- Joins a welder's cantilever beam to the carriage that moves it. Datum: carriage centre; x to the rear, y up.
- Carriage: M6 threads at x = ±63, y = ±70, and dowels at x = 0, y = ±70, on two ribs that bear on the plate.
- Beam: M6 at x = 38, y = -39, 16, 66, 121; dowels at x = 38, y = -25, 107. A block behind it has M6 at x = 101, y = -25, -7, 11, 29.
- A 19 mm cable sleeve passes at x = 63, y = 118.
- An inductive home switch, 2 mm off the carriage side at y = -112, must meet the plate's edge at x = 118.
- Load: 1350 N sideways at the torch, 578 out and up to 365 below the carriage centre; 2250 N at peak.
- The beam is fitted to the plate first. 60 a year.

At peak the joint sees 2250 × 0.578 = 1300 N m. Either set of screws shares that at about 5.2 kN each: 1300 / (0.126 × 2) at the carriage, 1300 / (0.063 × 4) at the beam.

The same push twists the joint in the plate's plane, by 2250 × 0.365 = 820 N m. At the carriage four M6, tightened to about 9 kN each, hold 4 × 9000 × 0.15 × 0.094 = 510 N m by friction. The other 310 N m puts 310 / 0.14 = 2.2 kN on each dowel. With half the push, 1.1 kN, that is 3300 / 28.3 = 117 MPa in shear, which a 6 mm steel pin bears. The beam's side comes out about the same.

The beam's screws go in from the carriage side, and one lies under a rib, so I sink the heads. In 12 mm plate a 6.5 deep counterbore leaves 5.5 under the head. The shear round it is 5200 / (π × 10 × 5.5) = 30 MPa, easy for S235. Bending is the harder test. The carriage's front screws pull 101 ahead of the beam's front screws, where the plate bends most: 2 × 5200 × 0.101 = 1050 N m. If only the 190 of height that the beam covers works, the four counterbores and two dowel holes in that row leave 190 - 56 = 134 of it. That is 1 050 000 / (134 × 12² / 6) = 327 MPa at peak, and 196 MPa at 1350 N. S235 yields at 235, so it bears the 1350 N but not the peak. The plate must be made of S355, which yields at 355, and it should not be thinner. Steel also makes a good target for the inductive switch.

The plate is 191 × 263. It runs down to y = -125 only so that its lower rear corner can trip that switch.

The outline is laser cut. Holes are drilled and reamed in a jig, and the counterbores are milled. Dowel holes are 6.02, a slip fit.

The part in OpenSCAD (millimetres):

```openscad
// Root plate. Joins the beam to the cross carriage; its lower corner trips the home switch.

$fn = 96;

CLEAR_M6 = 6.6;
SINK_D_M6 = 11;
DOWEL_SLIP = 6.02;
SLIDE_W = 190;
GAUGE = 70;
RIB_OUTER = 63;
BEAM_Y = 508;
BEAM_Z = 1371;
BEAM_BASE_T = 30;
CROSS_Y = 485;
CROSS_Z = 1330;
ROOT_T = 12;
ROOT_XS = [-73, 118];
ROOT_YS = [-125, 138];
HARNESS_WAY = [63, 118];
HARNESS_WAY_D = 19;
ROOT_SCREW_YS = [-80, -25, 25, 80];
ROOT_DOWEL_YS = [-66, 66];
HEEL_W = 112;
HEEL_Y = (HEEL_W - SLIDE_W) / 2;
HEEL_SCREW_YS = [-27, -9, 9, 27];
HEEL_SCREW_Z = 48;
PLATE_GRIP = 5.5;
eps = 0.01;

// Where a point of the beam's end lies on the root plate.
function on_root(y, z) = [BEAM_Y - CROSS_Y - z, BEAM_Z - CROSS_Z + y];

function rib_holes(x) = [for (dx = [-x, x], y = [-GAUGE, GAUGE]) [dx, y]];

RIB_DOWELS = [[0, -GAUGE], [0, GAUGE]];
ROOT_SCREWS = concat(
    [for (y = ROOT_SCREW_YS) on_root(y, -BEAM_BASE_T / 2)],
    [for (y = HEEL_SCREW_YS) on_root(HEEL_Y + y, -BEAM_BASE_T - HEEL_SCREW_Z)]
);
ROOT_DOWELS = [for (y = ROOT_DOWEL_YS) on_root(y, -BEAM_BASE_T / 2)];

module drilled(d, depth) {
    translate([0, 0, -eps])
        cylinder(d = d, h = depth + eps);
}

// Screw hole with its head sunk into the underside.
module counterbored(clear_d, sink_d, through, grip) {
    drilled(clear_d, through + eps);
    drilled(sink_d, through - grip);
}

module outline(xs, ys, r) {
    offset(r = r)
        offset(delta = -r)
            translate([xs[0], ys[0]])
                square([xs[1] - xs[0], ys[1] - ys[0]]);
}

module holes(points, d) {
    for (p = points)
        translate(p)
            drilled(d, ROOT_T + eps);
}

difference() {
    linear_extrude(ROOT_T)
        outline(ROOT_XS, ROOT_YS, 4);

    holes(rib_holes(RIB_OUTER), CLEAR_M6);
    holes(concat(RIB_DOWELS, ROOT_DOWELS), DOWEL_SLIP);
    holes([HARNESS_WAY], HARNESS_WAY_D);

    for (p = ROOT_SCREWS)
        translate(p)
            counterbored(CLEAR_M6, SINK_D_M6, ROOT_T, PLATE_GRIP);
}
```
